One thruster of our underwater vehicle sits well behind the stern, and this post holds it there. Only one is needed a year.

Datum: the flat aft face of a plastic mounting block. Two M4 screws come out of it, 14 mm apart on a vertical line, and reach 9 mm beyond the face. The thruster has a flat seat, parallel to the post's length and 6.35 mm to one side of that screw line. Two M4 threads in the seat lie 166 mm aft of the block, 12 mm apart vertically and centred on the same height as the root screws. The seat is 26 mm long vertically, and a shoulder stands 2 mm proud at one end, 13 mm from its centre. Thrust is vertical, up to 52 N either way. A cage round it takes the knocks. The post lives in sea water. The plastic block insulates it, so a wire under a thruster screw's head bonds it to the zinc anode on the stern.

Bending at the root is the main load: 52 N × 166 mm = 8.6 N m. A sawn length of 25.4 × 12.7 mm flat bar in 6061 takes it at 8,630 / (12.7 × 25.4² / 6) = 6.3 MPa with the wide side upright, or about 7 at the root holes. Nothing needs milling, so a fabricated bracket would only add work.

The stock size also suits the seats. At 25.4 mm it fits the 26 mm flat and clears the shoulder by 0.3 mm. At 12.7 mm thick, the root screws enter the middle of the end face while the side lies on the thruster.

The root holes are tapped M4, 11 mm deep, so the screws don't bottom. The two thruster holes are plain 4.5 mm and go right through. The bar runs 12 mm past them, 178 mm in all. It is tumbled and anodised after drilling. The anodised film insulates, so the seats under the thruster screws' heads are then scraped bare for the anode's wire.

CAD program (build123d, mm):

```python
"""Pitch post, drawn standing on its root: the origin is the middle of the end that meets the block, z points aft and x up. The thruster lies on the -y side."""

from math import radians, tan
from typing import NamedTuple
from build123d import *

MOUNT_PITCH = 12
PITCH_X = -200
POST_W = 25.4
POST_T = 12.7
POST_END = 12
ROOT_PITCH = 14
STERN_BLOCK_T = 34
PITCH = {3: 0.5, 4: 0.7, 5: 0.8, 6: 1, 8: 1.25}
CLEARANCE = {3: 3.4, 4: 4.5, 5: 5.5, 6: 6.6, 8: 9}
Y = Vector(0, 1, 0)
Z = Vector(0, 0, 1)
BASE = (Align.CENTER, Align.CENTER, Align.MIN)


class Bore(NamedTuple):
    """A drilled hole: depth is that of its full diameter; sink is a countersink's diameter."""

    at: Vector
    along: Vector
    d: float
    depth: float
    tap: float = 0
    tap_depth: float = 0
    pitch: float = 0
    sink: float = 0
    blind: bool = False


def passing(at, along, screw, depth, sunk=False):
    return Bore(Vector(at), Vector(along), CLEARANCE[screw], depth, sink=2.24 * screw + 0.2 if sunk else 0)


def tapped(at, along, screw, length, blind=True):
    pitch = PITCH[screw]
    return Bore(Vector(at), Vector(along), round(screw - pitch, 1), length + 3 * pitch * blind, screw, length, pitch, blind=blind)


def drill(holes):
    """Cuts the holes out of the part that is being built."""
    tools = []
    for h in holes:
        r, wide, start = h.d / 2, max(h.d, h.tap) / 2, -0.3
        mouth = [(h.tap / 2, start), (h.tap / 2, h.tap_depth)] if h.tap else [(r, start)]
        if h.sink:
            mouth = [(h.sink / 2, start), (h.sink / 2, 0), (wide, h.sink / 2 - wide)]
        if h.blind:
            end = [(r, h.tap_depth)] * bool(h.tap) + [(r, h.depth), (0, h.depth + r / tan(radians(59)))]
        else:
            mouth, end = mouth if h.sink else mouth[:1], [(wide, h.depth + 0.3), (0, h.depth + 0.3)]
        outline = Face(Wire.make_polygon([(u, 0, w) for u, w in [(0, start), *mouth, *end]]))
        tools.append(Solid.revolve(outline, 360, Axis.Z).moved(Plane(h.at, z_dir=h.along).location))
    add(tools, mode=Mode.SUBTRACT)


PITCH_REACH = -STERN_BLOCK_T - PITCH_X
POST_ROOT_HOLES = [tapped((s * ROOT_PITCH / 2, 0, 0), Z, 4, 11) for s in (-1, 1)]


def post_holes(reach):
    return POST_ROOT_HOLES + [passing((s * MOUNT_PITCH / 2, POST_T / 2, reach), -Y, 4, POST_T) for s in (-1, 1)]


reach = PITCH_REACH

with BuildPart() as post:
    Box(POST_W, POST_T, reach + POST_END, align=BASE)
    drill(post_holes(reach))

result = post.part
```
